- Holds two soft mouldings on the floor of a robot vacuum and carries an air seal above them.
- Datum: robot's centre on the ground, X forward; the base's floor is at Z 7.6.
- Inlet lip: round a slot of 4.5 x 55 mm centred on X 9. Its flange is 2 mm thick and reaches 4.2 mm past the slot; its collar, 1.3 mm thick, rises to Z 15.
- Scraper: its head lies along X 0, 4 mm wide, 83 mm long and 2 mm thick.
- Both must be squeezed by about 0.3 mm.
- Three bosses end at Z 15, with 2 mm pilots, 7.2 mm deep, for 2.6 x 8 mm thread-forming screws: (9, 37), (9, -37) and (20.5, 0).
- Seal: a flat frame glued on top round the slot, 4.5 mm wide, pressed down with up to 4 N. Its seat must lie at Z 16.6.
- Free room: X -4 to 30, Y ±50.
- 200,000 a year.

One plate does all three jobs. It is 26 x 84 mm and 1.6 mm thick, and rests on the bosses, so its top lands at 16.6 mm and the bosses, not the soft parts, set the height.

Two ribs reach down from it to 9.3 mm. The soft flanges are 2 mm thick on a floor at 7.6 mm, so each is set to be squeezed by 0.3 mm, however hard the screws are driven. One rib is a closed frame round the inlet lip, which is to press along its whole flange and seal it. The other is straight, 78 mm long, and runs along the scraper's head.

The frame leaves room for the lip's collar, and the slot in the plate matches the air passage at 4.5 x 55 mm, so the air meets no wide chamber.

ABS is stiff enough for the seal's 4 N, but the soft flanges push back far harder. At 15% squeeze, a TPE of about 2 MPa gives 0.3 MPa on some 250 mm² of rib, or 75 N. On the strip of plate between the slot and the scraper's edge that is 0.7 N/mm over the 74 mm between the end screws, enough to bow it by 0.9 mm if the load stayed constant and the plate had only its lower ribs. Such a plate would yield, and leave less than 0.1 mm of the 0.3 mm squeeze at mid-length.

So the plate also has a rib on top along X 0, 78 mm long, 1.4 mm thick at its root and 12 mm high, which cuts that bow to about 0.13 mm. This rib ends at Z 28.6, under the dust bin at 32.2.

That alone doesn't save the squeeze, for the base's floor is far weaker. Between the slots for the lip and the scraper it is a strip 4.7 mm wide, 1.6 mm thick and 58 mm long. Some 0.5 N/mm pushes it down, enough to bow it by 4 mm even with rigid ends if the load stayed constant, so it sinks away from the ribs.

The strip must therefore be tied to the plate. Three tabs moulded on it are asked of the base's designer: at Y 0 and ±15, 8 mm wide and 1 mm thick, from X 1.3 to 2.3. The plate is pressed onto their shoulders at Z 15, and a 5 mm wide tongue on each is cemented into a slot of 1.2 x 5.2 mm through the plate, flush with its top. The scraper's designer is asked for notches in its head, 0.9 mm deep and 8.4 mm wide, to let the tabs by. Each tab carries about 8 N, and between them the strip bows by less than 0.05 mm. The pushes on strip and plate then largely cancel, so the feet of the lower ribs can stay at 9.3 mm. The squeeze at mid-length is still to be measured on the first mouldings.

Ribs and holes all point along the mould's opening, so it needs no slides. The three screws form a triangle, which keeps the plate from rocking.

The part in FreeCAD (millimetres):

```python
"""Scraper clamp."""

import math
import FreeCAD as App
import Part
from FreeCAD import Vector

WALL = 1.6
THIN = 1.4  # wall of the inner mouldings
DRAFT = 1
LEAD_IN = 0.3
SCREW_HOLE = 2.9
UNDERSIDE = 6  # ground clearance
FLOOR = UNDERSIDE + WALL
BOSS_TOP = 15  # the bosses that stand on the base's floor
SLOT_X, SLOT_L, SLOT_W, SLOT_R = 9, 55, 4.5, 2  # the riser keeps this section up to the bin, so that the fan's 1.3 l/s rises at over 5 m/s
SOFT_T = 2
SQUEEZE = 0.3
SCRAPER_X = 0
SCRAPER_L = 80
CLAMP_SCREWS = [(SLOT_X, 37), (SLOT_X, -37), (SLOT_X + 11.5, 0)]
STIFFENER_H = 12  # the rib on top, against the push of the soft flanges
TONGUE_X, TONGUE_YS, TONGUE_SLOT = 1.8, (-15, 0, 15), (1.2, 5.2)  # the tongues on the base's tabs are cemented in here


def slab(length, width, z, at=(0, 0), radius=0):
    """The outline of a rectangle at the height z, with round corners if a radius is given."""
    x, y = length / 2 - radius, width / 2 - radius
    corners = [Vector(at[0] + sx * x, at[1] + sy * y, z) for sx, sy in ((1, 1), (-1, 1), (-1, -1), (1, -1))]
    if not radius:
        return Part.makePolygon(corners + corners[:1])
    arcs = [Part.makeCircle(radius, c, Vector(0, 0, 1), 90 * i, 90 * i + 90) for i, c in enumerate(corners)]
    edges = []
    for arc, following in zip(arcs, arcs[1:] + arcs[:1]):
        start = arc.valueAt(arc.LastParameter)
        end = following.valueAt(following.FirstParameter)
        edges += [arc, Part.makeLine(start, end)]
    return Part.Wire(edges)


def drafted(length, width, root, tip, at=(0, 0), radius=0):
    """A block from the height root to the height tip, narrowing by the draft."""
    inset = abs(tip - root) * math.tan(math.radians(DRAFT))
    narrow = slab(length - 2 * inset, width - 2 * inset, tip, at, radius - inset if radius else 0)
    return Part.makeLoft([slab(length, width, root, at, radius), narrow], True, True)


def bore(at, d, mouth, end):
    """A straight hole, going down, with a lead-in at its mouth."""
    hole = Part.makeCylinder(d / 2, mouth - end, Vector(*at, end))
    lead_in = Part.makeCone(d / 2, d / 2 + LEAD_IN, LEAD_IN, Vector(*at, mouth - LEAD_IN))
    return hole.fuse(lead_in)


def drafted_slot(grow, root, tip):
    return drafted(SLOT_W + 2 * grow, SLOT_L + 2 * grow, root, tip, (SLOT_X, 0), SLOT_R + grow)


foot = FLOOR + SOFT_T - SQUEEZE
plate = Part.Face(slab(26, SCRAPER_L + 4, BOSS_TOP, (SLOT_X + 2, 0), 3)).extrude(Vector(0, 0, WALL))
clamp = plate.multiFuse([
    drafted_slot(3.5, BOSS_TOP, foot),
    drafted(THIN, SCRAPER_L - 2, BOSS_TOP, foot, (SCRAPER_X, 0)),
    drafted(THIN, SCRAPER_L - 2, BOSS_TOP + WALL, BOSS_TOP + WALL + STIFFENER_H, (SCRAPER_X, 0)),
])
clamp = clamp.cut(drafted_slot(2.2, foot, BOSS_TOP))
clamp = clamp.cut(drafted_slot(0, BOSS_TOP + WALL, BOSS_TOP))
for y in TONGUE_YS:
    clamp = clamp.cut(drafted(*TONGUE_SLOT, BOSS_TOP, BOSS_TOP + WALL, (TONGUE_X, y)))
for at in CLAMP_SCREWS:
    clamp = clamp.cut(bore(at, SCREW_HOLE, BOSS_TOP + WALL, BOSS_TOP))

result = clamp.removeSplitter()
Part.show(result)
```
